- Upper end stop of a robot's lifting shaft. If the shaft runs down, it and its payload hang on this part.
- Shaft: 20 in diameter, with an M20 × 1 thread on its top 12 mm; ball tracks interrupt about a quarter of the thread.
- It lands on a urethane ring, 22 inside and 34 outside, which lies on a nut below.
- On its way down it passes through a 42 mm round hole in the plastic cover.
- Load: 507 N from the drive plus 105 N of weight. It must not creep, slip or unscrew as the shaft turns and reverses.
- It is fitted last, with a hand tool, and may have to come off again.
- 500 a year, indoors.

A collar held by friction alone could slip under a falling load, so this one is held by its thread. At 612 N the interrupted thread sees less than 3 MPa in shear over its 9 mm of full bore. Aluminium is ample, and 6061 turns easily from bar.

The outside is 40 mm: wide enough to cover the whole 34 mm buffer, and 1 mm clear all round in the cover's hole. The thickness is 10 mm, within the shaft's 12 mm of thread.

The thread could still unscrew, so the ring is slit on one side, 1.5 mm wide, and an M4 screw across the slit closes it on the shaft. The screw only locks; it carries no load. It sits 14 mm from the axis in a pocket, which keeps its head inside the 40 mm circle and away from the cover.

Both rims and the bore's mouths have 0.5 mm chamfers, and the collar is anodised.

The model, in build123d:

```python
"""Threaded collar, with its bore tapped M20 x 1 for the shaft's upper end. Both threads are drawn as plain holes of their nominal diameter."""

from build123d import *

LEAD_IN = 0.5
CLEARANCE = {3: 3.4, 4: 4.5, 5: 5.5, 6: 6.6, 8: 9, 12: 13.5}  # ISO 273
COUNTERBORE = {4: 8, 5: 10, 6: 11, 8: 14}
SHAFT_D = 20
COLLAR_D = 40
COLLAR_T = 10
COLLAR_SLIT = 1.5
COLLAR_SCREW_X = 14
COLLAR_SEAT = 6
OVER = Rot(180, 0, 0)


def lathe_section(*points):
    """Half a section, as (radius, height), to revolve about z."""
    with BuildSketch(Plane.XZ) as section:
        with BuildLine():
            Polyline(*points, close=True)
        make_face()
    return section.sketch


class Drilled(BasePartObject):
    """A hole of one half section, down from each location."""

    def __init__(self, *points):
        rim = Wire.make_polygon([(r, 0, z) for r, z in ((0, points[0][1]), *points)])
        super().__init__(Solid.revolve(Face(rim), 360, Axis.Z), mode=Mode.SUBTRACT)


def plain_hole(d, depth):
    Drilled((d / 2, 0), (d / 2, -depth), (0, -depth))


COLLAR_SCREW = Pos(COLLAR_SCREW_X, -COLLAR_SEAT, COLLAR_T / 2) * Rot(90, 0, 0)

r, bore, c = COLLAR_D / 2, SHAFT_D / 2, LEAD_IN
with BuildPart() as collar:
    revolve(lathe_section((bore + c, 0), (r - c, 0), (r, c), (r, COLLAR_T - c), (r - c, COLLAR_T), (bore + c, COLLAR_T), (bore, COLLAR_T - c), (bore, c)))
    with Locations(COLLAR_SCREW):
        plain_hole(CLEARANCE[4], COLLAR_SEAT)
        plain_hole(4, r)
        with Locations(OVER):
            plain_hole(COUNTERBORE[4], r)
            Box(r, COUNTERBORE[4], r, align=(Align.MIN, Align.CENTER, Align.MAX), mode=Mode.SUBTRACT)
    Box(r, COLLAR_SLIT, COLLAR_T, align=(Align.MIN, Align.CENTER, Align.MIN), mode=Mode.SUBTRACT)

result = collar.part
```
